Twenty a year, four on each rover: this arm guides a wheel up and down and takes the spring's force.

- Datum: the inner hinge axis, along y; x points out to the wheel.
- Inner hinge: 3 mm pin held in two chassis lugs whose inner faces are at y ±14.25. The arm turns on the pin.
- Outer hinge: 3 mm pin, parallel, at x = 42. The wheel's upright is 10 wide, centred on y = 0, and turns on the pin.
- Damper: lower eye centred at x 22, y 22, on a screw along y with a 5.2 long shoulder and a 2.9 × 6 tapping thread.
- The damper is on the forward side at all four corners, left and right.
- The damper pushes with up to 67 N at full travel; the arm swings from −4° to +17°.
- Slack in the hinges lets the wheel steer itself.
- Grit, damp, 45 °C.

Left and right arms would be mirror images if they had a top and a bottom. This one is the same above and below its middle plane, so turning it over serves the other side and one piece fits all four corners.

It is sintered in PA12. Both hinges are then reamed parallel in one jig: 3.05 inside, where the arm turns, and 3.0 outside, where it grips the pin. That keeps the slack to a running fit.

- The body is 28 wide at the chassis, 0.25 clear of each lug, and 18.6 at the wheel, where a 10.5 fork takes the upright.
- Windows with crossed webs lighten the plate and still brace it against fore-and-aft pull.
- The damper sits 10.6 outside the arm's edge, so 67 N bends its boss with 710 N mm. A web 28 long and 6 thick at the edge takes that at about 4 MPa.

The part in FreeCAD (millimetres):

```python
"""Lower arm. The same on all four corners: a ladder with crossed webs, the inner pin along y through the origin."""

import FreeCAD as App
import Part
from FreeCAD import Vector

SIDES = (-1, 1)
RUN = 0.25  # play of a printed running fit
PILOT = 2.3
HINGE_D = 3
HINGE_RUN, REAM_STOCK = HINGE_D + 0.05, 0.4  # the pins that set the rear wheels' toe sit in reamed holes: size for size in one part, running in the other
STEP_L = 5.2
STEP_THREAD = 6
LEAD_IN = 0.3
ARM_L = 42
ARM_T = 7
ARM_INNER = 14
ARM_OUTER = 9.3
UPRIGHT_HALF = 5
ARM_WEB = (4, 35)  # where the web round the damper's boss leaves the arm's rail
DAMPER_Y = 22
DAMPER_ARM = 22
Y = Vector(0, 1, 0)


def block(x, y, z):
    """A box between two values on each axis."""
    return Part.makeBox(x[1] - x[0], y[1] - y[0], z[1] - z[0], Vector(x[0], y[0], z[0]))


def rod(start, way, d, length):
    """A cylinder from start along way."""
    return Part.makeCylinder(d / 2, length, Vector(*start), way)


def bore(part, start, way, d, depth):
    return part.cut(rod(start, way, d, depth))


def seat(part, start, way, d, depth, lead=LEAD_IN):
    """A bore with a lead-in chamfer."""
    part = bore(part, start, way, d, depth)
    return part.cut(Part.makeCone(d / 2 + lead, d / 2, lead, Vector(*start), way))


def both(half):
    return -half, half


def outline(points, half, radius=0):
    """A polygon extruded by half to each side of the XY plane, with round corners."""
    corners = [Vector(x, y, -half) for x, y in points]
    face = Part.Face(Part.makePolygon(corners + corners[:1]))
    solid = face.extrude(Vector(0, 0, 2 * half))
    if radius:
        solid = solid.makeFillet(radius, [e for e in solid.Edges if e.BoundBox.ZLength > half])
    return solid


blank = False

rail, fork, boss_end = 3.5, ARM_L - 7, DAMPER_Y - STEP_L / 2


def edge(x):
    return ARM_INNER + (ARM_OUTER - ARM_INNER) * x / (ARM_L - 3)


arm = outline([(0, -ARM_INNER), (ARM_L - 3, -ARM_OUTER), (ARM_L, -ARM_OUTER), (ARM_L, ARM_OUTER), (ARM_L - 3, ARM_OUTER), (0, ARM_INNER)],
              ARM_T / 2 - 0.5)
for x0, x1 in ((5, 18), (20, fork - 2.5)):
    middle = (x0 + x1) / 2
    for way in SIDES:
        arm = arm.cut(outline([(x0 + 1.5, way * (edge(x0) - rail)), (x1 - 1.5, way * (edge(x1) - rail)), (middle, way * 2)], ARM_T, radius=0.6))
    for x, way in ((x0, 1), (x1, -1)):
        arm = arm.cut(outline([(x, rail + 2 - edge(x)), (x, edge(x) - rail - 2), (middle - way * 1.3, 0)], ARM_T, radius=0.5))
for x, half in ((0, ARM_INNER), (ARM_L, ARM_OUTER)):
    arm = arm.fuse(rod((x, -half, 0), Y, ARM_T, 2 * half)).removeSplitter()
arm = arm.fuse(rod((DAMPER_ARM, ARM_OUTER, 0), Y, ARM_T, boss_end - ARM_OUTER)).removeSplitter()
web = [(ARM_WEB[0], edge(ARM_WEB[0]) - 1), (DAMPER_ARM - 4, boss_end), (DAMPER_ARM + 4, boss_end), (ARM_WEB[1], edge(ARM_WEB[1]) - 1)]
arm = arm.fuse(outline(web, ARM_T / 2 - 0.5)).removeSplitter()  # braces the damper's boss
arm = arm.cut(block((fork, ARM_L + ARM_T), both(UPRIGHT_HALF + RUN), both(ARM_T)))
arm = seat(arm, (0, -ARM_INNER, 0), Y, HINGE_RUN - blank * REAM_STOCK, 2 * ARM_INNER)
arm = bore(arm, (ARM_L, -ARM_INNER, 0), Y, HINGE_D - blank * REAM_STOCK, 2 * ARM_INNER)
arm = bore(arm, (DAMPER_ARM, boss_end, 0), -Y, PILOT, STEP_THREAD + 1.5)

result = arm.removeSplitter()
Part.show(result)
```
